The battery of a hand-launched glider rests on this tray inside a thin plastic hull. Measure x aft from the front pair of hull screws, y from the centre line, in mm.

- Pack: 150 × 50 × 27, 400 g, on a 20 wide hook-and-loop strip from x 20 to 250. Its centre sits anywhere from x 90 to 175, to balance the aircraft.
- Two straps, 20 wide, at x 66 and 122, go round pack, tray and stiffeners. With the pack fully aft, only the second one reaches it.
- Four screw lugs, 14 long and 6 thick, are glued in at x 0 (outer face y ±32.8) and x 250 (y ±39.8).
- Two stiffeners, 6 thick, are glued on edge below, outer faces at y ±34. Their tabs, 20 long, come up at x 92, 148 and 212.
- A 15 g belly landing puts 59 N on it.
- Every gram counts; the aircraft is over its mass target.
- Yearly need: 10,000.

A flat part with many openings suits 3 mm plywood cut by laser: it needs no tooling, glues well and is light.

The sheet cannot carry the landing alone. 59 N from a 150 mm pack on a 250 mm span gives about 2.6 N·m, and where a large window and the strap notches overlap, only two strips 9 mm wide remain, with 27 mm³ between them: 96 MPa. The stiffeners have to take the bending, so I give each three tab slots with 0.2 mm of play, which place it and add glue area.

With the bending at the edges, the middle can be opened up. Windows and rows of 4 mm slots remove weight, and the cross-bars left between them hold the strip. Notches 21 mm long at x 66 and 122 bring the straps in to y ±34, flush with the stiffeners, so they cannot creep along the tray. Notches near the ends take the lugs.

CAD program (CadQuery, mm):

```python
"""Battery tray."""

import math
import cadquery as cq

SIDES = (-1, 1)  # left, right
HULL_WALL = 1.2
TRAY_SCREWS = [(56, 34, 36), (305, 41, 57), (380, 34, 62), (455, 26, 62)]  # pairs of hull screws, the first two for this tray: x from the aircraft's nose (not from the front screws), half width to the hull's outside there, z up from its belly
PLY = 3
LUG_T = 6
LUG_W = 14
BATTERY_TRAY = [(-11, 31), (12, 32), (85, 37), (262, 37)]  # length from the nose screws, and half width
TRAY_SLOT, TRAY_PITCH, TRAY_SLOT_LENGTH = 4, 8, 50
GIRDER = (11, 239, 34, 6)  # under each side of the battery tray: front, rear, outer face, depth
GIRDER_TABS, TAB_LENGTH = (92, 148, 212), 20
STRAPS, STRAP_W = (66, 122), 20  # both are closed through the hatch, and the rear one holds the pack in every place


def plan(rows):
    """The corners of a symmetric plan view, from x and half width."""
    return [(x, -y) for x, y in rows] + [(x, y) for x, y in rows[::-1]]


def tray_lugs():
    """For the battery tray and the servo tray: where each pair of lugs stands along it, and their outer half width."""
    first, second, *rear = TRAY_SCREWS
    front = [(0, first[1] - HULL_WALL), (math.dist(first[::2], second[::2]), second[1] - HULL_WALL)]
    return front, [(x, floor - HULL_WALL) for x, floor, _ in rear]


def tray_blank(rows, lugs):
    return (
        cq.Workplane("XY")
        .polyline(plan(rows))
        .close()
        .extrude(PLY)
        .edges("|Z")
        .edges("<X or >X")
        .fillet(2)
        .pushPoints([(x, side * face) for x, face in lugs for side in SIDES])
        .rect(LUG_W + 0.2, 2 * LUG_T)
        .cutThruAll()
    )


def window(points, length, width, radius):
    return cq.Workplane("XY").pushPoints(points).rect(length, width).extrude(PLY).edges("|Z").fillet(radius)


tray = (
    tray_blank(BATTERY_TRAY, tray_lugs()[0])
    .cut(window([(9, 0)], 20, 28, 3))
    .pushPoints([(28 + k * TRAY_PITCH, 0) for k in range(2)])
    .slot2D(32, TRAY_SLOT, 90)
    .cutThruAll()
    .pushPoints([(x + k * TRAY_PITCH, 0) for x, count in ((48, 5), (104, 2), (208, 4)) for k in range(count)])
    .slot2D(TRAY_SLOT_LENGTH, TRAY_SLOT, 90)
    .cutThruAll()
    .cut(window([(92, 0)], 11, TRAY_SLOT_LENGTH, 2))
    .cut(window([(139, 0), (181, 0)], 34, TRAY_SLOT_LENGTH, 4))
    .pushPoints([(x, side * (GIRDER[2] - LUG_T / 2)) for x in GIRDER_TABS for side in SIDES])
    .rect(TAB_LENGTH + 0.2, LUG_T + 0.2)
    .cutThruAll()
    .pushPoints([(x, side * (GIRDER[2] + 5)) for x in STRAPS for side in SIDES])
    .rect(STRAP_W + 1, 10)  # the straps lie in these notches
    .cutThruAll()
)

result = tray
```
